When the machine lays a patient on their side, one hip rests on this pad with the whole 150 kg. It sits on the inner face of a clamp arm, a flat aluminium plate 115 mm high.

Measure backwards from the hinge at the arm's front end, and from the arm's mid-height. The hinge barrel takes the first 34 mm. A lock's lug stands 20 mm proud of the arm, 56 mm high, and ends at 96 mm. A plywood board, 140 × 87 × 12 mm with 10 mm corners, is screwed to the arm with its centre at 188 mm, and the pad is fixed to it. A back cushion starts at 276 mm.

The pad must cover lug, board and the arm's edges, and be wiped with disinfectant between patients. Two per machine, 60 a year.

The pad must be soft over two hard lumps and wipe clean. I rout it from a foam block on both sides and spray on a vinyl skin, which leaves no stitching for dirt to sit in.

It is 232 mm long, from 42 to 274 mm behind the hinge, so it clears the barrel by 8 mm and the back cushion by 2 mm. At 125 mm high it stands 5 mm over each edge of the arm. The whole patient then presses with 1,472 N / (232 × 125) = 0.05 N/mm² on average. Seat foam would go flat under that, as it gives by 40% at about 0.005 N/mm². The block must therefore be a firm closed-cell foam that takes 0.1 N/mm² when squeezed to half its thickness.

The thickness of 34 mm is set by the lug. Its pocket is 20.5 mm deep and leaves 13.5 mm of foam over the metal. Over the board there are 22 mm. A hip that sinks in evenly presses on 3,024 mm² over the lug, 12,180 mm² over the board and 11,476 mm² over the rest of the arm. With the firm foam, at 0.2 N/mm² per unit of squeeze, it goes 1,472 / (0.2 × (3,024 / 13.5 + 12,180 / 22 + 11,476 / 34)) = 6.6 mm deep, and 7 mm of foam are left over the lug. Next to the barrel, the lug's first 8 mm and the arm's first 2 mm stay bare. They lie 14 and 34 mm below the pad's face, deeper than the hip sinks. The pocket for the board has 0.3 mm of play, so the pad finds its place while it is glued. The edges on the patient's side are rounded at 12 mm.

The model, in build123d:

```python
"""Hip pad.

The origin is the middle of the pad's back, 158 mm behind the hinge and at the arm's mid-height; x points to the rear, z to the patient.
PELVIS_HINGE and HIP_PAD_Y are places in the whole machine, whose y points to the rear.
"""

from functools import cache
from build123d import *

PELVIS_HINGE = (211, -187)
BAND = 115
BODY_H = 56
LOCK_LUG = (20, 96)
PAD_EDGE, PLY_T = 12, 12
BAND_PAD = BAND + 10
HIP_PAD, HIP_PAD_Y = (232, BAND_PAD, 34), -29
HIP_PLY = (140, 87)
HIP_PLY_SHIFT = 30


def ply_outline(size, play=0):
    with BuildSketch() as outline:
        RectangleRounded(size[0] + 2 * play, size[1] + 2 * play, 10 + play)
    return outline.sketch


def cushion(size, corner, board, places):
    """A pad with a rounded face, and pockets for its boards in the back."""
    with BuildPart() as pad:
        with BuildSketch():
            RectangleRounded(size[0], size[1], corner)
        extrude(amount=size[2])
        fillet(pad.edges().group_by(Axis.Z)[-1], PAD_EDGE)
        for place in places:
            extrude(ply_outline(board, 0.3).moved(Pos(*place)), PLY_T, mode=Mode.SUBTRACT)
    return pad.part


@cache
def make_hip_pad():
    lug = PELVIS_HINGE[1] + LOCK_LUG[1] + 1 - HIP_PAD_Y
    with BuildPart() as pad:
        add(cushion(HIP_PAD, 13, HIP_PLY, [(HIP_PLY_SHIFT, 0)]))
        with BuildSketch():
            with Locations((lug + 6, 0)):
                RectangleRounded(100, BODY_H + 2, 7, align=(Align.MAX, Align.CENTER))  # over the lock's lug
        extrude(amount=LOCK_LUG[0] + 0.5, mode=Mode.SUBTRACT)
    return pad.part


result = make_hip_pad()
```
